A mower's track beam is a steel channel, open below, with its wheels between the two walls. Something must hold those walls at their distance between wheels.

- The walls are 5 mm thick, with inner faces 166 mm apart, give or take the bending.
- Each has a 13 mm hole on the part's axis. The beam's other fixings are M12 x 25 bolts with 3 mm washers, and the depot would like to see no other size.
- Shim washers of 0.5 to 2 mm are to hand.
- It has to go in from below after the beam is painted.
- When the track is slackened, the rear wheel's rim comes within 13 mm of the axis.
- Sideways load on a steep bank: up to 1,900 N along the axis.
- Wet and muddy; 1,200 a year.

The rear wheel leaves a radius of 13 mm, so a 20 mm round bar fits with 3 mm to spare. It is 165 mm long, 1 short of the gap: it slides in between painted walls, and a shim fills the play before the bolts pull up.

Both ends are tapped M12. Through washer and wall, a 25 mm bolt reaches 17 mm into the bar, or 16 on the shimmed side. The thread is 26 deep in a 32 mm drilling, so the bolt clamps before it can bottom.

Strength hardly matters. Around the thread 201 mm² remain, and 1,900 N puts under 10 MPa on them. With two deep tapped holes in each of 1,200 bars, machining time matters more, so I take bright free-cutting steel, faced and chamfered, its outside left as drawn. Zinc plating keeps rust off.

The model, in FreeCAD:

```python
"""Tie bar."""

import math
import FreeCAD as App
import Part
from FreeCAD import Vector

PLATE = 5
TAP_DRILL = {3: 2.5, 4: 3.3, 5: 4.2, 6: 5, 8: 6.8, 10: 8.5, 12: 10.2, 16: 14}
TAP_DEPTH = 26
DRILL_DEPTH = 32
SHIM = (13, 30, 1)  # fills the play with which axles and tie bars slide into the beam
BEAM_IN = 412
BEAM_OUT = 588
STACK_L = BEAM_OUT - BEAM_IN - 2 * PLATE - SHIM[2]


def turned(diameter, length, edge=0.5):
    """A turned piece from z = 0 up; every outer corner is chamfered."""
    piece = Part.makeCylinder(diameter / 2, length)
    return piece.makeChamfer(edge, [e for e in piece.Edges if isinstance(e.Curve, Part.Circle)])


def tapped_end(size, z, way):
    """A blind tapped hole that enters at z; way is 1 if it runs up."""
    drill = TAP_DRILL[size] / 2
    axis = Vector(0, 0, way)
    thread = Part.makeCylinder(size / 2, TAP_DEPTH, Vector(0, 0, z), axis)
    core = Part.makeCylinder(drill, DRILL_DEPTH - TAP_DEPTH, Vector(0, 0, z + way * TAP_DEPTH), axis)
    tip = Part.makeCone(drill, 0, drill / math.tan(math.radians(59)), Vector(0, 0, z + way * DRILL_DEPTH), axis)
    return thread.multiFuse([core, tip])


bar = turned(20, STACK_L)
for z, way in ((0, 1), (STACK_L, -1)):
    bar = bar.cut(tapped_end(12, z, way))

result = bar.removeSplitter()
Part.show(result)
```
